In a robot joint, this hollow shaft carries everything that turns at motor speed, about 3,000 rpm. Distances run back from the joint's output face. It takes a steel gear hub, bore 14, pressed on from 6.5 to 17.5 with 0.05 interference; 6802 bearings (bore 15, inner ring 17.9 across) at 25 to 30 and 48 to 53; a magnet ring, bore 26, at 35 to 43; and a brake hub and code disc, bore 14, behind 55.5. A slowly turning cable tube, 10 across, passes through it and runs in a 12 × 6 bush at its rear end, 66.5 back. The motor gives 0.25 N m and the brake 0.8 N m. Six a year.

Torque hardly matters: even the brake's whole 0.8 N m on the thinnest section, 14 over 12 at the bush, is about 3 MPa. The gear hub's press fit decides the metal. Stiff steel squeezes the thin nose by 0.05, and its 11 bore closes by about as much: at 71 GPa, 0.05 / 11 is some 320 MPa there. Aluminium 6061 yields at about 275; 7075-T6 holds to about 500, and keeps the inertia low.

The shaft is turned, 60 long, with an 11 bore that clears the cable tube by 0.5 all round. From the front:

- a 14.05 nose for the hub;
- a 15.01 journal, then a 17.5 shoulder, just below the inner ring's 17.9;
- a 25.97 drum for the magnets, with a 29 collar behind as their stop;
- the rear shoulder and journal;
- a 13.97 tail for the bonded brake hub and code disc, bored to 12 for the bush.

The model, in FreeCAD:

```python
"""Rotor shaft size 14."""

import FreeCAD as App
import Part
from FreeCAD import Vector

LEAD = 0.5  # lead-in chamfer
SLIP = 0.03  # play of a pilot or bonded seat, off the shaft
GRIP = 0.01  # interference of a bearing's seat
TIGHT = 0.05  # interference of a hub that carries torque
ROTOR_BEARING_BORE = 15
LONG, STACK, ROTOR = 24, 8, 26
SHIELD_T = 4
CAN_FLANGE = 3
CAN_BACK = 6.5
SPIGOT = 2
WINDING = 4
ROTOR_END = 14
ROTOR_BORE = 11
ROTOR_SHOULDER = 17.5
WAVE_AT = -6.5
WAVE_LONG = 11
TUBE_BUSH, TUBE_BUSH_LONG = 12, 6
BRAKE_LONG = 12


def chamfered(profile):
    """The corners of a turned profile (r, z), or (r, z, chamfer), with their chamfers."""
    corners, out = [Vector(p[0], 0, p[1]) for p in profile], []
    for k, p in enumerate(profile):
        if len(p) > 2:
            for i in (-1, 1):
                way = (corners[(k + i) % len(corners)] - corners[k]).normalize()
                out.append(corners[k] + way * p[2])
        else:
            out.append(corners[k])
    return out


def turned(profile):
    """A profile (r, z), revolved about z."""
    points = chamfered(profile)
    outline = Part.makePolygon(points + [points[0]])
    return Part.Face(outline).revolve(Vector(0, 0, 0), Vector(0, 0, 1), 360)


seat_z = -LONG - SHIELD_T - CAN_FLANGE  # where the joint's flange bears on its link
low, high = seat_z - WINDING - STACK, seat_z - WINDING
back_z = low - WINDING - 1 - CAN_BACK

front, rear, end = -LONG - SHIELD_T - SPIGOT, back_z + CAN_BACK, back_z - BRAKE_LONG
journal, shoulder, drum = (ROTOR_BEARING_BORE + GRIP) / 2, ROTOR_SHOULDER / 2, (ROTOR - SLIP) / 2
tail, nose = (ROTOR_END - SLIP) / 2, (ROTOR_END + TIGHT) / 2

rotor_shaft_profile = [
    (ROTOR_BORE / 2, end + TUBE_BUSH_LONG),
    (TUBE_BUSH / 2, end + TUBE_BUSH_LONG),
    (TUBE_BUSH / 2, end, 0.2),
    (tail, end, 0.3),
    (tail, back_z - 1),
    (journal, back_z - 1, 0.3),
    (journal, rear),
    (shoulder, rear),
    (shoulder, low - 2),
    (drum + 1.5, low - 2),
    (drum + 1.5, low),
    (drum, low),
    (drum, high, LEAD),
    (shoulder, high),
    (shoulder, front),
    (journal, front),
    (journal, WAVE_AT - WAVE_LONG, 0.2),
    (nose, WAVE_AT - WAVE_LONG),
    (nose, WAVE_AT, 0.3),
    (ROTOR_BORE / 2, WAVE_AT),
]

shaft = turned(rotor_shaft_profile)

result = shaft
Part.show(result)
```
